- Closes one flank of a wheeled robot's base. Behind it, in a closed bay with its own hatch, are battery and fuses, so one person must take it off often.
- Datum: centre of the base, on the ground; x outward, y along.
- It meets the deck, top face at 440. The deck's edge is at x 391, but juts to 441 at y ±519 to ±601, and to 401 for 21 either side of y 0 and ±380.
- M6 slot nuts in the frame, 438 up: (420, ±700) and (450, ±540).
- Wheels of 260 diameter stand at y ±620. Their axles reach x 550, and the castors swing further out.
- A laser scanner hangs inside on a bracket, its axis 46 from the cover. It looks out between 176 and 202 up. Two M5 screws hold the bracket, at y ±30, 272 up.
- The base is 1,444 long. Rain, mud, knocks. 20 a year.

One person has to lift it away, so I want one light piece on few screws. Aluminium sheet of 2 mm, cut by laser, comes to about 2.6 kg over the full 1,444.

Two 45° folds carry it from the deck's level down to a vertical skirt at x 547, and stiffen it lengthwise. It ends 100 above ground. At both ends the skirt is cut away up to 338, which leaves wheels, axles and swinging castors free.

The top edge follows the deck's outline with a gap of 1, so the cover comes off without touching posts or deck. Four 6.6 holes take its screws.

A slit 700 long and 30 high lets the scanner see out. From 46 behind the sheet that is atan(350/46) = 82° to each side. Hands meet every edge, so outline and slit are broken by 0.3.

The skirt's lower edge and the slanting edges beside it are folded 30 inward, and welded where they meet. Without these folds the strip under the slit is too weak for knocks. Flat, 74 high and 2 thick, it has 49 mm³, so 100 N in its middle makes 100 × 700 / 8 / 49 = 179 MPa even with clamped ends: about where such sheet yields, and less than a boot gives. With its flange the strip has about 516 mm³, and the same 100 N makes 17 MPa: it is about ten times as strong. The folds add 0.2 kg.

The model, in build123d:

```python
"""Side cover. Four screws hold it, and its scanner unplugs; behind it lies the hatch to the battery, the fuses and the converters."""

from build123d import *

CUT = Mode.SUBTRACT
X, Y, Z = Vector(1, 0, 0), Vector(0, 1, 0), Vector(0, 0, 1)
SIDES = (1, -1)
EDGE_BREAK = 0.3  # on the cut edges that a hand meets; pieces too large for the tumbler get it at the bench, before their coat
CLEAR = {2: 2.4, 2.2: 2.7, 2.5: 2.9, 2.9: 3.4, 3: 3.4, 4: 4.5, 4.2: 4.8, 5: 5.5, 6: 6.6, 8: 9}  # clearance holes


def square_to(axis, level):
    """The sketch plane across an axis. Its coordinates are y, z across x; x, z across y; x, y across z."""
    return {"x": Plane.YZ.offset(level), "y": Plane.XZ.offset(-level), "z": Plane.XY.offset(level)}[axis]


def at(point, way=Z, across=None):
    """A place whose z points along way."""
    way = Vector(way)
    return Location(Plane(point, x_dir=across or (Y if abs(way.X) > 0.9 else X - way * (X.dot(way) / way.dot(way))), z_dir=way))


def outline(corners):
    """A face from corners (u, v), or (u, v, radius) where one is rounded."""
    with BuildSketch(mode=Mode.PRIVATE) as sketch:
        area = sum(a[0] * b[1] - b[0] * a[1] for a, b in zip(corners, [*corners[1:], corners[0]]))
        Polygon(*[c[:2] for c in (corners if area > 0 else corners[::-1])], align=None)
        for radius in sorted({c[2] for c in corners if c[2:] and c[2]}):
            spots = [Vector(c[:2]) for c in corners if c[2:] and c[2] == radius]
            fillet([v for v in sketch.vertices() if any((Vector(v) - s).length < 1e-4 for s in spots)], radius)
    return sketch.sketch


def rectangle(u0, u1, v0, v1, radius=0):
    return [(u0, v0, radius), (u1, v0, radius), (u1, v1, radius), (u0, v1, radius)]


def mirrored(half):
    """A whole outline from its half on the side of +u."""
    return [*half, *[(-c[0], *c[1:]) for c in half[::-1] if c[0]]]


def slab(axis, shape, start, end, mode=Mode.ADD, edge=0):
    """Extrudes corners or a sketch along an axis; edge breaks both rims."""
    face = square_to(axis, min(start, end)) * (outline(shape) if isinstance(shape, list) else shape)
    way = {"x": X, "y": Y, "z": Z}[axis]
    solid = extrude(face, abs(end - start), dir=way, mode=Mode.PRIVATE).solid()
    if edge:
        solid = solid.chamfer(edge, None, [e for f in solid.faces().filter_by(Axis((0, 0, 0), way)) for e in f.outer_wire().edges()])
    add(solid, mode=mode)


def turned(profile, places=(Location(),), mode=Mode.ADD):
    """Revolves a profile of (radius, height) about the z of each place."""
    solid = Solid.revolve((Plane.XZ * outline(profile)).face(), 360, Axis.Z)
    add([solid.moved(place) for place in places], mode=mode)


def bore(places, *steps, lead=0):
    """Sinks a stepped hole, (diameter, depth) by (diameter, depth), against the z of each place."""
    r = steps[0][0] / 2
    profile, top = ([(0, 0), (r + lead, 0)], -lead) if lead else ([(0, 0)], 0)
    for d, depth in steps:
        profile += [(d / 2, top), (d / 2, -depth)]
        top = -depth
    turned([*profile, (0, top)], places, CUT)


def break_edges(part, edge):
    """Chamfers outline and windows of the sheet that is being built, on both faces and over its bends."""
    faces, rims = list(part.faces().sort_by(SortBy.AREA)), []
    for _ in SIDES:
        skin = [faces.pop()]
        for face in skin:
            skin += [f for e in face.edges() for f in faces if f not in skin and e in f.edges() and f.normal_at(e @ 0.5).dot(face.normal_at(e @ 0.5)) > 0.999]
        faces, edges = [f for f in faces if f not in skin], [e for f in skin for e in f.edges()]
        rims += [e for e in edges if edges.count(e) == 1 and not e.is_closed]
    chamfer(rims, edge)


def spots(points, level=0, way=Z):
    return [at((u, v, level), way) for u, v in points]


DECK_Z, SHEET_T = 440, 2
POST_X = 380
POST_Y = 540
BASE_HALF = 720
LEG_Y = 380
WING = [(323, DECK_Z - 1), (462.5, DECK_Z - 1), (547, 354.5)]  # middle of the sheet
WING_LOW = 338
SIDE_SKIRT_LOW = 100
RIM, RIM_FOLD = 30, 7  # the skirt's free edges are folded in this deep, so that the strip under the slit takes knocks; the flat sheet ends this far short of the folds' outside
RIM_LINE = [(432, 313), (379, 101)]  # y, z along the middle of the flanges, from a wheel arch to the lower corner
RIM_BENDS = [((432, 313), (381, 109)), ((371, 101), (-371, 101)), ((-381, 109), (-432, 313))]  # the bends stop short of the corners, which leaves a relief in each
GUSSET = 40
SCANNER_Z = 230
SCANNER_OFF = 46
SCANNER_BOLTS = [(s * 30, 42) for s in SIDES]
SCANNER_SLIT = rectangle(-350, 350, SCANNER_Z - 56, SCANNER_Z - 26, 14)
SIDE_SCANNER = Pos(WING[-1][0] - SHEET_T / 2 - SCANNER_OFF, 0, SCANNER_Z)


def folded(middle, thick):
    """The section of a sheet along its middle line; each bend has an inside radius of one thickness."""
    ways = [(Vector(b) - Vector(a)).normalized() for a, b in zip(middle, middle[1:])]
    sides = []
    for s in SIDES:
        corners = []
        for spot, a, b in zip(middle, [ways[0], *ways], [*ways, ways[-1]]):
            mitre, turn = Z.cross(a + b) / (1 + a.dot(b)), a.cross(b).Z
            p = Vector(spot) + mitre * (s * thick / 2)
            corners.append((p.X, p.Y, 0 if abs(turn) < 1e-6 else thick if turn * s > 0 else 2 * thick))
        sides.append(corners)
    return sides[0] + sides[1][::-1]


def scanner_bolts(out=0, way=X):
    return [at((SCANNER_OFF + out, y, z), way) for y, z in SCANNER_BOLTS]


COVER_SCREWS = [(x, s * y) for s in SIDES for x, y in ((POST_X + 40, BASE_HALF - 20), (POST_X + 70, POST_Y))]


def deck_outline(seam=0):
    """The deck alone lies under the posts and their gussets, so that the side covers come off."""
    edge, end = POST_X + 11 + seam, BASE_HALF + SHEET_T + 5 * seam
    pads = [(-20 - POST_Y, 41, 21 + GUSSET), *[(y, 21, 21) for y in (-LEG_Y, 0, LEG_Y)], (POST_Y + 20, 41, 21 + GUSSET)]  # middle, half length, reach from the posts' line
    half = [(x, y + s * (length + seam), 2) for y, length, reach in pads for x, s in ((edge, -1), (POST_X + reach + seam, -1), (POST_X + reach + seam, 1), (edge, 1))]
    return mirrored([(edge, -end, 2), *half, (edge, end, 2)])


edge = EDGE_BREAK

end, x = BASE_HALF + SHEET_T, WING[-1][0]
with BuildPart() as part:
    slab("y", folded([*WING, (x, SIDE_SKIRT_LOW + RIM_FOLD)], SHEET_T), -end, end)
    for s in SIDES:  # the wheel arches
        slab("x", [(s * (380 - RIM_FOLD), SIDE_SKIRT_LOW), (s * (440 - RIM_FOLD), WING_LOW, 25), (s * end, WING_LOW), (s * end, SIDE_SKIRT_LOW)], x - 5, x + 5, CUT)
    bend = outline(folded([(0, 4 * SHEET_T), (0, 0), (-4 * SHEET_T, 0)], SHEET_T)).face()
    for a, b in RIM_BENDS:
        start, way = Vector(x, *a), Vector(0, b[0] - a[0], b[1] - a[1])
        add(Solid.extrude(bend, Z * way.length).moved(at(start, way.normalized(), X)))
    slab("x", folded(mirrored(RIM_LINE), SHEET_T), x + SHEET_T / 2 - RIM, x - 3 * SHEET_T)  # the flanges, with their corners welded and dressed round
    slab("x", SCANNER_SLIT, x - 5, x + 5, CUT)
    bore([SIDE_SCANNER * bolt for bolt in scanner_bolts(SHEET_T)], (CLEAR[5], SHEET_T))
    slab("z", deck_outline(1), DECK_Z - SHEET_T, DECK_Z, CUT)
    bore(spots(COVER_SCREWS, DECK_Z), (CLEAR[6], SHEET_T))
    if edge:
        break_edges(part, edge)

result = part.part
```
